When the lower module of a pipette is taken out for the autoclave (121 °C), something must keep its sprung piston inside, yet come out undamaged when the seal has to be reached. Measured upwards from the face that stops the piston's 7.2 mm head, which pushes with 4 N: the module's bore is 7.95 mm across, widening to 8.08 mm at its open end at 7.5, and its wall, 9.8 mm outside, has two opposite holes, 2.8 mm wide, from 0 to 2. A 5.6 mm drive tube slides through the middle and has to find its way in from above each time the module is refitted. Yearly need: 20,000.

The ring snaps into the two holes, so it needs no thread. PVDF stands the autoclave and is tough enough for snap arms.

Two arms, 2.4 mm wide and 6.3 mm long, hang from a closed band at the top. Each ends in a barb that reaches 0.36 mm into its hole, with a square upper face against the piston's push and a ramp below for fitting. Pressing both barbs in through the holes, with the tips of tweezers for instance, frees the ring. The arm then bends by about 0.4 mm, some 3% strain, which is acceptable for occasional service.

The bore is 5.9 mm, so the drive tube has 0.15 mm a side and the piston's head is still caught by 0.65 mm a side. The top 0.8 mm flares out to lead the tube in. The slots beside the arms open downwards, so the mould needs no slides.

The part in FreeCAD (millimetres):

```python
"""Cover ring."""

import math

import FreeCAD as App
import Part
from FreeCAD import Vector

DRAFT = 0.6
COVER_Z, COVER_R, CATCH_H, CATCH_W, CONE_TOP = 199, 3.87, 2, 2.4, 206.5
TUBE_R = 2.8


def both_sides(half):
    """A symmetric outline from its right half."""
    return [*half, *[(-x, *rest) for x, *rest in reversed(half) if x]]


def turned(*profile):
    cones = [
        Part.makeCone(r1, r2, z2 - z1, Vector(0, 0, z1))
        for (r1, z1), (r2, z2) in zip(profile, profile[1:])
    ]
    return cones[0].fuse(cones[1:]).removeSplitter()


def cover_slots():
    slot_h = CONE_TOP - COVER_Z - 1.2
    bottom = 1.1 / 2
    top = bottom - slot_h * math.tan(math.radians(DRAFT))
    slots = []
    for x in (-(CATCH_W + 1.1) / 2, (CATCH_W + 1.1) / 2):
        points = [(x - bottom, 0), (x + bottom, 0), (x + top, slot_h), (x - top, slot_h)]
        outline = Part.makePolygon([Vector(px, 5, pz) for px, pz in points + points[:1]])
        slots.append(Part.Face(outline).extrude(Vector(0, -10, 0)))
    return slots


# Keeps the piston in the module; its two arms are pressed in through the square holes to reach the seal
height, inner = CONE_TOP - COVER_Z, TUBE_R + 0.15
points = both_sides([(3.6, 0), (4.4, CATCH_H - 0.5), (4.4, CATCH_H)])
outline = Part.makePolygon([Vector(-CATCH_W / 2, y, z) for y, z in points + points[:1]])
ring = Part.Face(outline).extrude(Vector(CATCH_W, 0, 0))
ring = ring.common(Part.makeCylinder(4.35, CATCH_H))
ring = ring.fuse(turned((COVER_R, 0), (COVER_R + 0.03, CATCH_H), (COVER_R - 0.02, height))).removeSplitter()
ring = ring.cut(turned((inner, 0), (inner + 0.07, height - 0.8), (inner + 0.4, height)))
ring = ring.cut(cover_slots()).removeSplitter()

result = ring
Part.show(result)
```
